Between the cutter motor and its plastic blade disc sits one small part, and it has to run true at 3,000 rpm. Zero is the disc's upper face.

The disc is 3 mm thick, with a 14 mm centre hole and three 4.5 mm holes on a 28 mm circle. The motor's spindle comes down from above and ends at +1 mm. It is 8 mm in diameter, has a flat 0.5 mm deep over its last 11.5 mm, and an M4 thread in its end. The motor gives 0.25 N m at most, but the blades hit roots and stones. The motor's housing begins at +13 mm. Four screw heads, 7.6 mm across on an 18 mm radius, hang down from it to +10.8 mm. Owners change the disc; the hub stays on the motor. Wet grass all round. 20,000 a year.

Running true means that the bore, the face and the spigot must share one axis, so I turn the hub from aluminium bar. Aluminium 6061 also holds the M4 threads for a disc that is taken off now and then.

The spindle enters 11 mm deep and rests on a web at +1 mm. An M4 screw from below, through a 4.5 mm hole in that web, pulls it home. A set screw on the flat takes the shocks in turning, so they don't rest on friction alone.

A flange 40 mm across and 6 mm thick squares up the disc and has its three tapped holes. A 13.9 mm spigot centres the disc within 0.05 mm. Above the flange the hub steps in to 18 mm. At that width it passes inside the motor's screw heads, and it ends at +12 mm, 1 mm below the housing.

The model, in build123d:

```python
"""Disc hub."""

import math
from build123d import *

DISC_T = 3
HUB_FLANGE_D, HUB_FLANGE_T, HUB_BOSS_D, HUB_H, HUB_PILOT_D, HUB_PCD, HUB_SEAT, SET_SCREW_Z = 40, 6, 18, 12, 14, 28, 1, 9
SPINDLE_D = 8


def polar(radius, degrees, x=0, y=0):
    return (x + radius * math.cos(math.radians(degrees)), y + radius * math.sin(math.radians(degrees)))


def bent(corners, radii):
    """A polygon, rounded at the corners that have a radius."""
    wire = Wire.make_polygon(corners)
    for corner, radius in radii.items():
        wire = wire.fillet_2d(radius, [wire.vertices().sort_by_distance(corner)[0]])
    return wire


def turned(*profile, radii=None):
    """Points of radius and height, revolved about Z."""
    outline = Plane.XZ * bent(profile, radii) if radii else Wire.make_polygon([(r, 0, z) for r, z in profile])
    return Solid.revolve(Face(outline), 360, Axis.Z)


def three(radius, start=0):
    return [polar(radius, start + 120 * k) for k in range(3)]


with BuildPart() as hub:
    add(turned((0, -DISC_T), (HUB_PILOT_D / 2 - 0.55, -DISC_T), (HUB_PILOT_D / 2 - 0.05, 0.5 - DISC_T), (HUB_PILOT_D / 2 - 0.05, 0), (HUB_FLANGE_D / 2, 0), (HUB_FLANGE_D / 2, HUB_FLANGE_T - 0.5), (HUB_FLANGE_D / 2 - 0.5, HUB_FLANGE_T),
               (HUB_BOSS_D / 2, HUB_FLANGE_T), (HUB_BOSS_D / 2, HUB_H - 0.5), (HUB_BOSS_D / 2 - 0.5, HUB_H), (0, HUB_H)))
    with Locations((0, 0, HUB_H)):
        CounterBoreHole(2.25, SPINDLE_D / 2, HUB_H - HUB_SEAT)
    with Locations(*((x, y, HUB_FLANGE_T) for x, y in three(HUB_PCD / 2, 60))):
        Hole(2, HUB_FLANGE_T + 0.1)  # M4
    with Locations(Plane((HUB_BOSS_D / 2, 0, SET_SCREW_Z), z_dir=(1, 0, 0))):
        Hole(2, HUB_BOSS_D / 2)  # M4, for the set screw

result = hub.part
```
